Design the handgrip for the crank of a sausage stuffer. It turns freely on the crank's last leg, a 12 mm stainless rod that is straight for 54.8 mm back from its tip and has an M5 thread 11.5 mm deep in the tip. Beyond the tip there is free space. One whole hand holds the grip, often wet and greasy, and pushes sideways with up to 100 N while the crank goes round. It must not slide off the rod or let the hand slip off the end. It gets washed with hot water and detergent. The firm builds 3,000 machines a year, each with one.

A whole hand needs about 100 mm, nearly twice the straight leg, so the grip is 104 mm long and runs on past the rod. The rod reaches to the middle, right under the palm, so the push hardly tilts the grip.

I mould it in polypropylene, which stands hot water and detergent and runs on steel without oil. The outside grows from 19 to 23 mm and ends in a 28 mm flare that stops a greasy hand.

Inside, a web 3.6 mm thick divides two hollows. The inner one is the bearing, 52 mm deep, tapering from 13.2 to 12.2 mm so that it leaves its core. The outer one opens from 15 to 19.5 mm; it keeps the plastic thin and lets a key reach the screw. A shoulder screw with a 6 mm shoulder, 4 mm long, passes through the web into the rod. The 0.4 mm left over lets the grip turn with the screw tight.

The model, in CadQuery:

```python
"""Grip."""

import cadquery as cq

ARM_D = 12
GRIP_L = 104
GRIP_D = (19, 23)
GRIP_FLARE_D, GRIP_FLARE = 28, 7
GRIP_BEARING, GRIP_WEB, GRIP_RECESS_D = 52, 3.6, (15, 19.5)
SHOULDER_D = 6

neck = GRIP_L - GRIP_FLARE
grip = (
    cq.Workplane("XZ")
    .polyline([
        (0, 0),
        (GRIP_D[0] / 2, 0),
        (GRIP_D[1] / 2, neck),
        (GRIP_FLARE_D / 2, neck),
        (GRIP_FLARE_D / 2, GRIP_L),
        (0, GRIP_L),
    ])
    .close()
    .revolve(360, (0, 0, 0), (0, 1, 0))
)
grip = grip.edges("<Z").fillet(1.5)
grip = (
    grip.edges("%CIRCLE")
    .filter(lambda e: e.radius() > GRIP_FLARE_D / 2 - 0.1)
    .fillet(2.4)
)

bore = (
    cq.Workplane("XZ")
    .polyline([
        (0, 0),
        (ARM_D / 2 + 0.6, 0),
        (ARM_D / 2 + 0.1, GRIP_BEARING),
        (SHOULDER_D / 2 + 0.15, GRIP_BEARING),
        (SHOULDER_D / 2 + 0.15, GRIP_BEARING + GRIP_WEB),
        (GRIP_RECESS_D[0] / 2, GRIP_BEARING + GRIP_WEB),
        (GRIP_RECESS_D[1] / 2, GRIP_L),
        (0, GRIP_L),
    ])
    .close()
    .revolve(360, (0, 0, 0), (0, 1, 0))
)

result = grip.cut(bore)
```
